The front of a toy robot's body has a window that shows its gears, and this part lines the window's foot and sides; 100,000 are needed a year. Measured from the nose's lower corner in the middle plane, the window runs from 7.5 to 41 mm up, with half widths of 9.5 mm at the bottom, 13.4 at 34 mm up and 11.5 at the top, and the nose leans forward 16.4 degrees up to 34 mm, slopes back 11 mm over the next 8 mm of height, and falls back about 1.3 mm at 11 mm from the middle. The body closes sideways from two halves, each with a slot 1.7 mm wide that lies 4.4 to 6.1 mm behind the nose's face, 15 to 20 mm up along it, and begins 14.5 mm from the middle; the part carries no load beyond a child's finger.

The closing halves can trap the part, so it needs no screw or glue. It is an ABS moulding that opens fore and aft, the way one looks through the window.

The outside follows the window with 0.1 mm of clearance and tapers toward the front. The wall is 1.6 to 2.2 mm thick and grows by about 0.3 mm from front to back, because the opening tapers the other way for its core. The front face copies the nose's lean and sweep and stands 0.5 mm proud, so a small error in depth does not show as a sunken edge.

The frame reaches 6 mm behind the nose's leaning face. The window's top edge lies further back than that, so the frame is open at the top. At its rear a tab on each side, 5 mm high and 1.5 mm thick, extends to 17 mm from the middle. That puts 2.5 mm of tab into each slot, with 0.1 mm of play on either face. The tabs hold the frame fore and aft, and the window's edge holds it in the other directions.

The part in CadQuery (millimetres):

```python
"""Window frame, drawn in the robot's side view: X is the robot's y (to its rear), Y its z (up) and Z its x (to its left).
The nose's lower corner in the middle plane lies at X = -36, Y = 21, Z = 0."""

import math
import cadquery as cq

DRAFT = 0.6
WALL = 1.5

SIDE_X = 22.5
NOSE = [(-36, 21), (-10, 19.5), (12, 30), (12, 54.5), (-5, 61.5), (-20, 64.5), (-35, 63), (-46, 55)]
NOSE_SWEEP = 4  # the nose falls back so far toward its sides
WINDOW = [(-9.5, 28.5, 3), (0, 28.3), (9.5, 28.5, 3), (13.4, 55, 8), (11.5, 61.8, 2.5), (0, 62), (-11.5, 61.8, 2.5), (-13.4, 55, 8)]  # as (x, z)
FRAME_W, FRAME_DEPTH, FRAME_TAB = 2, 6, 17


def outline(corners):
    """A polygon; a third number rounds that corner."""
    face = cq.Face.makeFromWires(cq.Wire.makePolygon([cq.Vector(*c[:2]) for c in corners], close=True))
    for c in corners:
        if len(c) > 2:
            corner = min(face.Vertices(), key=lambda v: (v.Center() - cq.Vector(*c[:2])).Length)
            face = face.fillet2D(c[2], [corner])
    return face.outerWire()


def inset(wire, by):
    return wire.offset2D(-by, "intersection")[0]


FROM_FRONT = cq.Plane(origin=(-50, 0, 0), xDir=(0, 0, -1), normal=(1, 0, 0))  # sketches in (-x, z)
NOSE_FACE = cq.Plane(
    origin=(*NOSE[0], 0),
    xDir=(NOSE[-1][0] - NOSE[0][0], NOSE[-1][1] - NOSE[0][1], 0),
    normal=(0, 0, 1),
)  # X runs up the nose, Y out of it


def nose_form(wall=0, top=SIDE_X):
    """The nose and deck of one half: a loft whose front sweeps back toward the side."""
    sections = []
    for level in (0, top / 2, top):
        sweep = NOSE_SWEEP * (0.15 * level / SIDE_X + 0.85 * (level / SIDE_X) ** 2)
        corners = [(y + sweep * (y < -30), z + 0.3 * sweep * (y < -30) * ((z < 25) - (z > 60))) for y, z in NOSE]
        section = inset(outline(corners), wall + 0.01 + level * math.tan(math.radians(DRAFT + 0.2)))
        sections.append(section.moved(cq.Location((0, 0, level))))
    return cq.Solid.makeLoft(sections)


rim = cq.Sketch().face(inset(outline(WINDOW), 0.1))
opening = cq.Sketch().face(inset(outline(WINDOW), FRAME_W - 0.3))

skin = cq.Workplane(obj=nose_form(-0.5)).mirror("XY", union=True)
behind = (
    cq.Workplane(NOSE_FACE)
    .moveTo(25, -FRAME_DEPTH - 12)
    .rect(70, 24)
    .extrude(SIDE_X, both=True)
)
tab = (
    cq.Workplane(NOSE_FACE)
    .moveTo(17.5, WALL / 2 - FRAME_DEPTH)
    .rect(5, WALL)
    .extrude(FRAME_TAB, both=True)
)
pocket = cq.Workplane(FROM_FRONT).placeSketch(opening).extrude(22, taper=2)

result = (
    cq.Workplane("ZY", origin=(-30.5, 0, 0))
    .placeSketch(rim)
    .extrude(19.5, taper=DRAFT)
    .intersect(skin)
    .cut(behind)
    .union(tab)
    .cut(pocket)
)
```
